Two ends of an open GT2 belt meet on a moving carriage and have to be held there. This part closes the joint from above.

The jaw below is 25 mm wide in x and 21 deep in y. Its top is z = 0, and y = 0 is the carriage plate behind which it sits. A channel 0.85 mm deep, centred on y = 10.5, holds the 6 mm wide belt teeth-up; the ends meet at x = 0. Belt: 2 mm pitch, 0.63 mm thick under its teeth, teeth 0.7 high. M3 threads in the jaw are at x = ±8, y = 17.

One belt end pulls with up to 45 N. A fixed guard hangs from y = 1.3 to 2.5, down to z = 1, and the return run of the belt passes at z = 11. The belt must be replaceable. 150 a year.

Clamping a belt by friction alone depends on how hard someone tightens the screws. This cap holds the teeth by shape instead.

In the channel the teeth stand 0.48 mm above the jaw. Twelve grooves, 0.5 mm deep at the belt's 2 mm pitch, take six teeth of each end. The worst pull is then 45/6 = 7.5 N a tooth. The grooves are 1 mm wide and the teeth about 1.04 mm where they enter, so there is no play.

The cap is a 3 mm plate of 6061, milled because the grooves need an accurate pitch. With M3 cap heads on top it reaches z = 6, well under the return run.

It is as wide as the jaw but begins at y = 4.5, which leaves 2 mm to the fixed guard. Two 3.4 mm holes lie beside the belt, not through it. Undoing their screws frees both ends.

The model, in FreeCAD:

```python
"""Belt cap. Its grooves take six teeth of each end of the belt."""

import FreeCAD as App
import Part
from FreeCAD import Vector

CLEAR = {2: 2.4, 3: 3.4, 4: 4.5, 5: 5.5, 10: 10.5}
BELT_PITCH = 2
JAW_W = 25
JAW_L = 21
JAW_SCREW_X = 8
CAP_SCREW_Y = 17
CAP_T = 3
CAP_GROOVE, CAP_GROOVE_Y = (1, 0.5), (3, 13.8)  # width and depth, from and to
CAP_GROOVE_XS = [(k - 5.5) * BELT_PITCH for k in range(12)]


def pad(u, v, height, r):
    box = Part.makeBox(u[1] - u[0], v[1] - v[0], height, Vector(u[0], v[0], 0))
    corners = [e for e in box.Edges if e.BoundBox.ZLength > height / 2]
    return box.makeFillet(r, corners)


def slot(x, y, width, depth):
    r = width / 2
    a, b = Vector(x - r, y[0], 0), Vector(x + r, y[0], 0)
    c, d = Vector(x + r, y[1], 0), Vector(x - r, y[1], 0)
    wire = Part.Wire([
        Part.Arc(a, Vector(x, y[0] - r, 0), b).toShape(),
        Part.LineSegment(b, c).toShape(),
        Part.Arc(c, Vector(x, y[1] + r, 0), d).toShape(),
        Part.LineSegment(d, a).toShape(),
    ])
    return Part.Face(wire).extrude(Vector(0, 0, depth))


CAP_SPOTS = [Vector(s * JAW_SCREW_X, CAP_SCREW_Y, 0) for s in (-1, 1)]

cap = pad((-JAW_W / 2, JAW_W / 2), (4.5, JAW_L), CAP_T, 2)
for x in CAP_GROOVE_XS:
    cap = cap.cut(slot(x, CAP_GROOVE_Y, CAP_GROOVE[0], CAP_GROOVE[1]))
for p in CAP_SPOTS:
    cap = cap.cut(Part.makeCylinder(CLEAR[3] / 2, CAP_T, p))

result = cap
Part.show(result)
```
